The loading door of a benchtop imager weighs about 0.25 kg and slides 166 mm sideways on a 9 mm wide ball rail, 215 mm long, that has to hang from the roof. Taking as datum the middle of the part's upper front edge, the roof offers two 16 mm bosses with M4 threads 16 mm to the rear and 78 mm to each side, which casting may put 0.5 mm out; the rail's centre line lies 24 mm down on the front, with holes for M3 x 8 screws at 20 mm pitch that reach 5 mm past its back. Two cable mounts, 19 mm square, are stuck on behind, centred 60 mm down and 31 and 73 mm to the left; the door is pulled with 15 N at most, and 100 parts are needed a year.

A rail on an upright face and two screws into a level one call for an angle. I saw it from 70 x 25 x 5 mm aluminium section, 222 mm long, drill and tap it in a jig, and anodise it black. At 100 a year, milling or folding it would only add work.

The web is 70 mm deep because the cable mounts reach 60 + 9.5 = 69.5 mm down. The length leaves 3.5 mm beyond the rail at each end.

Four M3 threads, 40 and 100 mm to either side of the middle, hold the rail. In the 5 mm web each has ten turns, and the screws end flush with its back, clear of the cable mounts.

The flange is 25 mm wide and covers the bosses, which reach 24 mm back. Its two holes are 5.5 mm for M4 screws, so they take up 0.5 mm of error in the casting.

The model, in build123d:

```python
"""Cross member. An angle under the top: the door's rail on its front, a pair of tie mounts on its back. Its origin is the middle of its heel, and z runs down its web."""

from build123d import *

LUG_HOLE = 5.5
BEAM_Z = 332
BEAM_L = 222
BEAM_H = 70
BEAM_W = 25
BEAM_T = 5
GUIDE_Z = 308
DOOR_RAIL_HOLES = (-100, -40, 40, 100)
BEAM_HOLES = [(16, y) for y in (-78, 78)]
FLIP = Rot(180, 0, 0)
TO_X = Rot(0, 90, 0)


def at(z, points):
    return [Pos(x, y, z) for x, y, *_ in points]


def bore(d, depth):
    """A flat-bottomed hole along -z."""
    return Solid.make_cylinder(d / 2, depth, Plane(FLIP))


def cut(tool, places):
    """Takes the tool out of the part that is being built, at each place."""
    add([place * tool for place in places], mode=Mode.SUBTRACT)


with BuildPart() as beam:
    with BuildSketch(Plane.XZ):
        Rectangle(BEAM_T, BEAM_H, align=(Align.MIN, Align.MIN))
        Rectangle(BEAM_W, BEAM_T, align=(Align.MIN, Align.MIN))
    extrude(amount=BEAM_L / 2, both=True)
    cut(bore(LUG_HOLE, BEAM_T), at(BEAM_T, BEAM_HOLES))
    cut(bore(3, BEAM_T), [Pos(BEAM_T, y, BEAM_Z - GUIDE_Z) * TO_X for y in DOOR_RAIL_HOLES])

result = beam.part
```
